Three switch leads end in a small pocket in the side of a machined block, and a lid must close it and carry the plug.

The pocket's opening is 22 mm wide and 25 high, and 14 deep. Measured from its centre, the block's flat side extends 14.5 mm to left and right and at least 30 mm up and down. Two M3 threads are there, at opposite corners: 7 mm across and 16.5 mm up or down from the centre.

The plug is a five-pin M8 panel type with a thread 8 mm long, a 10 mm hexagon outside and a nut 4 mm thick inside. Its body reaches 12 mm behind the lid's outer face, and the wires need a few millimetres to turn. People plug cables in and out by hand. Cardboard dust should stay out. 400 a year.

A flat plate does this, laser cut from 5052-H32 with no bends. It is 27 x 43 mm with 2 mm corners, so it overlaps the opening by 2.5 mm at the sides and 9 mm above and below, where the screws are.

The plug decides the thickness. At 3 mm, 5 mm of its thread is left inside for the 4 mm nut. The plate is also stiff enough over a 22 mm opening for plugging by hand. Lying on the block's surface, it leaves 5 mm between the plug's back and the pocket floor for the wires.

The plug's hole is 8.3 mm, in the centre. Two 3.4 mm holes at opposite corners take the M3 screws, each 2.3 mm clear of the opening. The lid and plug come off together.

The part in build123d (millimetres):

```python
"""Junction lid."""

import math
from typing import NamedTuple
from build123d import *

LID_W, LID_H, LID_T, LID_SCREW = 27, 43, 3, (7, 16.5)
CLEARANCE = {3: 3.4, 4: 4.5, 5: 5.5, 6: 6.6}
COUNTERBORE = {3: 6, 4: 8, 5: 9.5, 6: 11}
DRILL_POINT = 118
DOWN = (0, 0, -1)
BOTH = (-1, 1)


def corners(outline):
    """For each corner: where its arc begins, its middle and where it ends."""
    points = [Vector(u, v) for u, v, _ in outline]
    for k, (_, _, radius) in enumerate(outline):
        here = points[k]
        back, on = (points[k - 1] - here).normalized(), (points[(k + 1) % len(points)] - here).normalized()
        half = math.radians(back.get_angle(on)) / 2
        leg = radius / math.tan(half)
        middle = here + (back + on).normalized() * (radius / math.sin(half) - radius) if radius else here
        yield here + back * leg, middle, here + on * leg


class Outline(BaseSketchObject):
    def __init__(self, outline, mode=Mode.ADD):
        turns, edges = list(corners(outline)), []
        for (start, middle, end), (following, _, _) in zip(turns, turns[1:] + turns[:1]):
            if (end - start).length > 1e-6:
                edges.append(Edge.make_three_point_arc(start, middle, end))
            if (following - end).length > 1e-6:
                edges.append(Edge.make_line(end, following))
        face = Face(Wire(edges))
        super().__init__(face if face.normal_at().Z > 0 else -face, mode=mode)


def span(u0, u1, v0, v1, radius=0):
    return [(u0, v0, radius), (u1, v0, radius), (u1, v1, radius), (u0, v1, radius)]


def about(u, v, wide, high, radius=0):
    return span(u - wide / 2, u + wide / 2, v - high / 2, v + high / 2, radius)


class Holes(NamedTuple):
    points: list
    way: tuple
    d: float
    depth: float
    through: bool = False
    thread: int = 0
    thread_depth: float = 0
    reamed_depth: float = 0
    sink_d: float = 0
    sunk: float = 0
    conical: bool = False


def cleared(m, points, way, length, sunk=0, sink_d=None):
    return Holes(points, way, CLEARANCE[m], length, True, sink_d=(sink_d or COUNTERBORE[m]) if sunk else 0, sunk=sunk)


def before_reaming(d):
    return 0.2 if d <= 13 else 0.5


class Drilled(BasePartObject):
    """Cuts the holes of a table."""

    def __init__(self, *table):
        cutters = []
        for h in table:
            r, profile = h.d / 2, [(0, 0)]
            if h.conical:
                profile += [(h.sink_d / 2, 0), (r, h.sink_d / 2 - r)]
            elif h.sunk:
                profile += [(h.sink_d / 2, 0), (h.sink_d / 2, h.sunk), (r, h.sunk)]
            elif h.thread:
                profile += [(h.thread / 2, 0), (h.thread / 2, h.thread_depth)] + [(r, h.thread_depth)] * (h.thread_depth < h.depth)
            elif 0 < h.reamed_depth < h.depth:
                r -= before_reaming(h.d) / 2
                profile += [(h.d / 2, 0), (h.d / 2, h.reamed_depth), (r, h.reamed_depth)]
            else:
                profile += [(r, 0)]
            if h.thread_depth < h.depth:
                profile += [(r, h.depth)]
            profile += [(0, h.depth + (0 if h.through else r / math.tan(math.radians(DRILL_POINT / 2))))]
            cutter = Solid.revolve(Face(Wire.make_polygon([(a, 0, b) for a, b in profile])), 360, Axis.Z)
            cutters += [cutter.moved(Plane(point, z_dir=h.way).location) for point in h.points]
        super().__init__(Part(cutters), mode=Mode.SUBTRACT)


LID_OUTLINE = about(0, 0, LID_W, LID_H, 2)
LID_HOLES = cleared(3, [(i * LID_SCREW[0], i * LID_SCREW[1], LID_T) for i in BOTH], DOWN, LID_T)
PLUG_HOLE = Holes([(0, 0, LID_T)], DOWN, 8.3, LID_T, True)


def cover(outline, thickness, *table, edge=0):
    with BuildPart() as plate:
        with BuildSketch():
            Outline(outline)
        extrude(amount=thickness)
        if edge:
            chamfer(plate.edges().group_by(Axis.Z)[-1], edge)
        Drilled(*table)
    return plate.part


result = cover(LID_OUTLINE, LID_T, LID_HOLES, PLUG_HOLE)
```
